A tool of 15 to 22 kg hangs on the rope of a balancer, and one spring carries its weight. Its closed round case turns with the rope drum, while the hub in the middle stands still.
- Torque: 6.1 N m with the rope in at the lightest setting, 16.7 N m with it out at the heaviest. Rate 1.6 N m a turn.
- Each stroke turns the case up to 3.83 times, at 106 rpm at most, all shift long.
- Room: 152 mm across, 53.5 mm deep; a quarter turn from the anchor a safety pin reaches in to radius 70.
- Hub: 30 mm across, with a lengthwise slot 3 mm wide and 4 mm deep. It is slid in from the front after the case is shut.
- Case anchor: a steel tongue 2 mm thick, 6 to 48 mm from the front wall, its free end at radius 69.5.
- Weight: 3.5 kg at most.
- Packed in grease. 4,000 a year.

I wind a strip 1.2 x 52 mm and 5.98 m long into a spiral. Its rate is 2π x 206,000 x 52 x 1.2³ / (12 x 5,980) = 1.6 N m a turn. The width uses the case's depth and leaves 1.5 mm in all, so the edges don't jam.

At 16.7 N m the strip sees 16,700 / (52 x 1.2² / 6) = 1,340 N/mm². Its life at the heaviest setting is therefore finite and has to be tested. A 1.4 mm strip would be stressed less, but at the same rate it needs 5.98 x (1.4 / 1.2)³ = 9.5 m and weighs 5.4 kg, over the limit.

The strip fills 41% of the room between hub and wall, so the 22.5 coils have space to wind up and to open. They are drawn with the rope in at 18 kg, already wound up by 4.9 turns, so the spring must be made with 17.6 coils when slack. At 16.7 N m it is wound up by 16.7 / 1.62 = 10.3 turns and has 27.9 coils; at 29.2 it would be solid. If it were made with 22.5 coils when slack, it would be solid after 6.7 turns, at only 10.9 N m.

Both ends are hooks, with no holes to start cracks. The inner one is a short tail turned into the hub's slot, so the hub can slide in along it. The outer one folds right round the tongue's end. These bends are only 2.5 and 3.75 mm in radius, so the spring steel is bent soft and hardened afterwards.

CAD program (CadQuery, mm):

```python
"""Main spring, drawn in the case and wound up by 4.9 turns. z points back from the strip's front edge, 1 mm behind the front wall."""

import math
import cadquery as cq

STRIP_T = 1.2
STRIP_W = 52
HALF_TURNS = 45
INNER_HOOK = 2.5
OUTER_HOOK = 3.75
COIL_STEP, COIL_SLACK, COIL_CROWDING = 1, 9, 20  # the coils lie closer toward the outside: the first 20 half turns take 4.5 of the 6.2 mm of slack
ARBOR_R = 15
FIRST_COIL = ARBOR_R + STRIP_T / 2 + 0.3
COILS = [(round(FIRST_COIL + k * COIL_STEP + COIL_SLACK * k / (k + COIL_CROWDING), 2), 180) for k in range(HALF_TURNS)]
STRIP_PATH = [2, (INNER_HOOK, 90), *COILS, (OUTER_HOOK, -180), 6]
STRIP_START = (FIRST_COIL - INNER_HOOK - STRIP_PATH[0], -INNER_HOOK)


def polar(at, r, angle):
    return at[0] + r * math.cos(math.radians(angle)), at[1] + r * math.sin(math.radians(angle))


def strip(start, heading, moves, t):
    """The edge view of a strip, t thick, that is bent along a path of straights (a length) and bends (radius, degrees to the left)."""
    way_back = [(m[0], -m[1]) if isinstance(m, tuple) else m for m in reversed(moves)]
    at = polar(start, t / 2, heading - 90)
    outline = cq.Workplane("XY").moveTo(*at)
    # out along the right side, across the end, and back along the other side
    for side in (moves, way_back):
        for move in side:
            if isinstance(move, tuple):
                radius, turn = move
                left = math.copysign(1, turn)
                r = radius + left * t / 2
                centre = polar(at, r, heading + 90 * left)
                middle = polar(centre, r, heading - 90 * left + turn / 2)
                heading += turn
                at = polar(centre, r, heading - 90 * left)
                outline = outline.threePointArc(middle, at)
            else:
                at = polar(at, move, heading)
                outline = outline.lineTo(*at)
        at = polar(at, t, heading + 90)
        outline = outline.lineTo(*at)
        heading += 180
    return outline.close()


result = strip(STRIP_START, 0, STRIP_PATH, STRIP_T).extrude(STRIP_W)
```
